Six flat motor coils hang from the moving carriage by this part. It takes their thrust, 88 N at most, and their 6 W of heat.

Datum: the carriage's shoulder, mid-length, at the carriage's underside; distances forward and down, in mm.
- Carriage: 115 long. M3 screws come from above at 0 and ±50 along, 4 forward. A 7 diameter wire passage lies 16.5 right, 4.5 down.
- Coils: 5.7 thick, row 111.5 long, mid-plane 11.35 down, rear ends 3 forward. They will be potted in resin.
- Link board behind them: 0.8 thick, front face 2.3 forward, within 3.8 of the mid-plane, plus a tab 15.6 wide, 16.5 right, reaching 10.1 above the mid-plane. It needs 0.2 play.
- Magnet yokes begin 8.5 forward. The floor is 20 down at its highest; keep 1 clear.

Resin must not reach the screw threads. 300 a year.

Heat and thrust both leave through the coils' ends, so the bar should wrap around them. I mill it from 6061-T6, 115 x 7.5 x 18 mm, with a slot 8 high and 6 deep along the front. The coils' ends stand 4.5 mm inside it, and the resin around them bonds to its walls.

The board lies on the slot's floor, and a wall of 1.5 mm remains behind it against the carriage's shoulder. The slot rises locally for the board's tab, with 3 mm corners for the cutter. A 7 mm hole there lets the leads out.

The front face stops 1 mm short of the yokes.

The three M3 holes are blind, 6.1 mm deep, and end 1.25 mm above the slot, so resin can't enter the threads. The upper lip is 7.35 mm high to make room for them; the lower one is only 2.65. The bar is tumbled and anodised.

The part in build123d (millimetres):

```python
"""Coil bar. Seen from the front, x runs right, y rearward and z up; the brief's datum is at (0, 24.5, 30)."""

from collections import namedtuple
from build123d import *

WIDTH = 115
BED_Z = 8
YOKE_T = 3.5
MAGNET_T = 4
AIR_GAP = 0.5
NEST_DEPTH = 0.5
COIL_T = 5.7
SKIN = 0.3
BAR_Y, BAR_Z, BAR_SLOT_Y, BAR_SLOT_H, BAR_SCREW_Y, BAR_SCREW_PITCH = 17, 12, 23, 8, 20.5, 50
TAB_W = 16
TAB_H = 10.3
TAB_R = 3
LEAD_X, LEAD_Z, LEAD_HOLE_D = 16.5, 25.5, 7
FORCER_L = WIDTH
BLADE_T = COIL_T + 2 * SKIN
SPINE_H = BLADE_T + 2 * (AIR_GAP + MAGNET_T - NEST_DEPTH)
MOTOR_Z = BED_Z + YOKE_T + SPINE_H / 2
BRIDGE_Z = 38
TUNNEL_Y = 24.5
TUNNEL_Z = 30
UP = (0, 0, 1)
REAR = (0, 1, 0)
BELOW = (Align.CENTER, Align.CENTER, Align.MAX)
BEHIND = (Align.CENTER, Align.MIN, Align.MIN)


def row(count, pitch, middle=0):
    return [middle + (i - (count - 1) / 2) * pitch for i in range(count)]


def grid(xs, ys, z):
    return [(x, y, z) for y in ys for x in xs]


Holes = namedtuple("Holes", "at d depth tap bore sink out", defaults=(None, None, 0, UP))
BAR_HOLES = Holes(grid(row(3, BAR_SCREW_PITCH), [BAR_SCREW_Y], BRIDGE_Z), 3.4, BRIDGE_Z - TUNNEL_Z, bore=(6, 4.5))
BAR_TAPS = Holes([(x, y, TUNNEL_Z) for x, y, _ in BAR_HOLES.at], 2.5, 6.1, tap=(3, 5.3))  # blind, to keep the resin out
LEAD_HOLE = Holes([(LEAD_X, TUNNEL_Y, LEAD_Z)], LEAD_HOLE_D, TUNNEL_Y - BAR_SLOT_Y, out=REAR)
LINK_PLACE = Pos(0, BAR_SLOT_Y, MOTOR_Z) * Rot(X=90)


def drill(*patterns):
    """Cuts hole patterns in the part that is being built."""
    for holes in patterns:
        with Locations(*[Plane(at, z_dir=holes.out).location for at in holes.at]):
            for d, depth in filter(None, [(holes.d, holes.depth), holes.tap, holes.bore]):
                Cylinder(d / 2, depth, align=BELOW, mode=Mode.SUBTRACT)
            if holes.sink:
                Cone(0, holes.sink / 2, holes.sink / 2, align=BELOW, mode=Mode.SUBTRACT)


def link_tab(play=0):
    with BuildSketch() as tab:
        with Locations((LEAD_X, TAB_H / 2)):
            RectangleRounded(TAB_W - 2 * play, TAB_H - 2 * play, TAB_R)
    return tab.sketch


def link_outline(play=0):
    """The room in the coil bar or, with play, the board that lies in it."""
    tab = link_tab(play)
    with BuildSketch() as outline:
        Rectangle(FORCER_L, BAR_SLOT_H - 2 * play)
        add(tab)
        if play:
            fillet(outline.vertices().group_by(Axis.Y)[1].sort_by(Axis.X)[1:-1], 3 * play)
    return outline.sketch


with BuildPart() as bar:
    with Locations((0, BAR_Y, BAR_Z)):
        Box(FORCER_L, TUNNEL_Y - BAR_Y, TUNNEL_Z - BAR_Z, align=BEHIND)
    extrude(LINK_PLACE * link_outline(), BAR_SLOT_Y - BAR_Y, mode=Mode.SUBTRACT)  # takes the coils' ends and their heat
    drill(BAR_TAPS, LEAD_HOLE)

result = bar.part
```
